Over the elbow of a robot's hollow upper arm, the belt drum has to be closed in while its neck turns endlessly through the lid. With the elbow's axis as origin, x towards the shoulder and z = 0 on the arm's 2.5 mm wide rim, the arm's outline is a radius of 30 about the origin with straight tangents to a radius of 85 at x = 177.8. The neck is 47 mm across and the 49.25 mm drum below it comes up to z = -1; M2.5 threads lie at (34.8, ±37.6); the next lid's edge is at x = 44.95; and the forearm sweeps over at z = 4, or 3.3 under load. It works in clean-room air beside wafers, carries no load, and 300 are wanted a year.

The space between drum and sagging forearm is 4.3 mm, so the lid is a plain plate 2.5 mm thick. That leaves 0.8 mm under the loaded forearm. Screw heads could not stand in that gap, so both are countersunk just below the surface.

I mill it from 6061 sheet taped to a plate, which holds thin work flat without clamps, and anodise it. The outline is the arm's own, with the upper edge broken 0.4 mm. It ends 0.3 mm short of the next lid.

The neck's hole is 48 mm. The 0.5 mm gap all round is the only seal, without a rubbing lip that would shed dust. The hole is smaller than the drum, so the lid goes on before the forearm and stays there.

Both screws are at the wide end. The tip, with 6 mm of metal round the hole, just lies on the rim.

The part in CadQuery (millimetres):

```python
"""Elbow cover. Here the origin is on the shoulder's axis and x runs out to the elbow's, at 177.8; z = 0 is the underside, on the arm's rim."""

import math
import cadquery as cq

LINK = 177.8
SHOULDER_R = 85
TIP_R = 30
COVER_SEAM_X = 133
COVER_SEAM = 0.3
COVER_T = 2.5
EDGE = 0.4
DRUM_NECK = 47
CLEARANCE = {2: 2.4, 2.5: 2.9, 3: 3.4, 4: 4.5, 5: 5.5, 6: 6.6, 8: 9}
FLAT_HEAD = 2.24


def on_flank(x, inset):
    """The two points of the upper arm at x that lie inset from its straight sides."""
    lean = math.asin((SHOULDER_R - TIP_R) / LINK)
    y = (SHOULDER_R - inset) / math.cos(lean) - x * math.tan(lean)
    return [(x, -y), (x, y)]


BOSS_INSET = 5
ELBOW_COVER_BOLTS = on_flank(COVER_SEAM_X + 10, BOSS_INSET)
SCREW = 2.5
SUNK = 0.05
COUNTERSINK = round(FLAT_HEAD * SCREW + 2 * SUNK, 2)

# The straight sides run from the seam to where they touch the tip's circle
seam = on_flank(COVER_SEAM_X + COVER_SEAM / 2, 0)
tip = on_flank(LINK + TIP_R * (SHOULDER_R - TIP_R) / LINK, 0)

cover = (
    cq.Workplane("XY")
    .moveTo(*seam[0])
    .lineTo(*tip[0])
    .threePointArc((LINK + TIP_R, 0), tip[1])
    .lineTo(*seam[1])
    .close()
    .extrude(COVER_T)
    .faces(">Z")
    .edges()
    .chamfer(EDGE)
)

cover = (
    cover.faces(">Z")
    .workplane(origin=(0, 0, COVER_T))
    .pushPoints([(LINK, 0)])
    .hole(DRUM_NECK + 2 * 0.5)
    .pushPoints(ELBOW_COVER_BOLTS)
    .cskHole(CLEARANCE[SCREW], COUNTERSINK, 90)
)

result = cover
```
